- Closes the back of a small servo motor in a gripper, carries the shaft's rear bearing, and holds a brake behind it.
- Datum: the motor case's rear rim, on the axis, Z into the motor.
- Case: 50 mm across, bored 38.05 mm. The windings begin at z = 1.6 and are 23 mm across inside.
- Bearing: 5 × 13 × 4 mm, against a shaft shoulder at z = 2.5. The front bearing is fixed, so this one must be free to shift endwise.
- Brake: 33 mm across, three M2 screws on a 28 mm circle at 0, 120 and 240 degrees, 0.15 N m.
- Four M3 screws pass through on a 31 mm square, and two M2.5 studs at (0, ±21.9).
- 4,500 rpm; the space around is 55 mm wide.
- One per gripper, 500 a year.

The bearing decides the shape. It reaches from z = -1.5 to 2.5, so a 17 mm boss carries its seat in between the windings and the disc behind can stay 2.5 mm thick. The seat is 4.3 mm deep for a 4 mm bearing, which gives 0.3 mm to shift, and a 0.7 mm lip closes it. A seat of 13.00 mm, the bearing's own size, with no fit given would leave no play to slide, and could grip the ring if it came out small. So it is bored to H7, 13.000 to 13.018 mm, and drawn at the middle of that, 13.009 mm. The bearing's outer ring measures 12.992 to 13.000 mm, so it has up to 0.026 mm of play and is never gripped.

A 38 mm pilot, 1 mm high, centres the bracket in the case and stays 0.6 mm short of the windings. Pilot and seat are turned in one chucking, so the rear bearing lines up with the case's bore. The material is 6061-T6 bar.

The brake's M2 threads run through disc and pilot together, 3.5 mm or almost nine pitches. At 0.15 N m each screw sees 0.15 / 0.014 / 3 = 3.6 N, so aluminium threads are ample.

The model, in CadQuery:

```python
"""Rear bracket. Z = 0 is its rear face, 2.5 mm behind the case's rim; Z points into the motor."""

import math
import cadquery as cq

CLEAR = {2: 2.2, 2.5: 2.9, 3: 3.4, 4: 4.5, 6: 6.6}
LEAD = 0.3  # lead-in chamfers
SMALL_BEARING = (5, 13, 4)
REAR_SEAT_D = SMALL_BEARING[1] + 0.009  # the middle of H7, 13.000 to 13.018: the bearing must slide in it
NEMA_HOLES = 31
DIAGONALS = (45, 135, 225, 315)
CASE_D = 50
BOSS_D = 17
REAR_BOSS_H = 1.5
LIP_D = 11
TIE_PCD = NEMA_HOLES * math.sqrt(2)
STATOR_D = 38
BRACKET_T, BRACKET_PILOT_H, END_FLOAT = 2.5, 1, 0.3
BRAKE_PCD = 28
BRAKE_ANGLES = (0, 120, 240)
POSTS = [(0, -TIE_PCD / 2), (0, TIE_PCD / 2)]


def on_circle(pcd, angles):
    return [(pcd / 2 * math.cos(math.radians(a)), pcd / 2 * math.sin(math.radians(a))) for a in angles]


TIE_SCREWS = on_circle(TIE_PCD, DIAGONALS)
BRAKE_SCREWS = on_circle(BRAKE_PCD, BRAKE_ANGLES)

bracket = (
    cq.Workplane("XY")
    .circle(CASE_D / 2).extrude(BRACKET_T)
    .faces("<Z").edges().chamfer(LEAD)
    .faces(">Z").workplane().circle(STATOR_D / 2).extrude(BRACKET_PILOT_H)
    .faces(">Z").edges().chamfer(LEAD)
    .faces(">Z").workplane().circle(BOSS_D / 2).extrude(REAR_BOSS_H)
    .faces(">Z").workplane().cboreHole(LIP_D, REAR_SEAT_D, SMALL_BEARING[2] + END_FLOAT)
    .faces(">Z").edges(cq.selectors.RadiusNthSelector(0)).chamfer(LEAD)
)
for holes, d in ((TIE_SCREWS, CLEAR[3]), (POSTS, CLEAR[2.5]), (BRAKE_SCREWS, 2)):
    bracket = bracket.faces(">Z").workplane(origin=(0, 0, 0)).pushPoints(holes).hole(d)

result = bracket
```
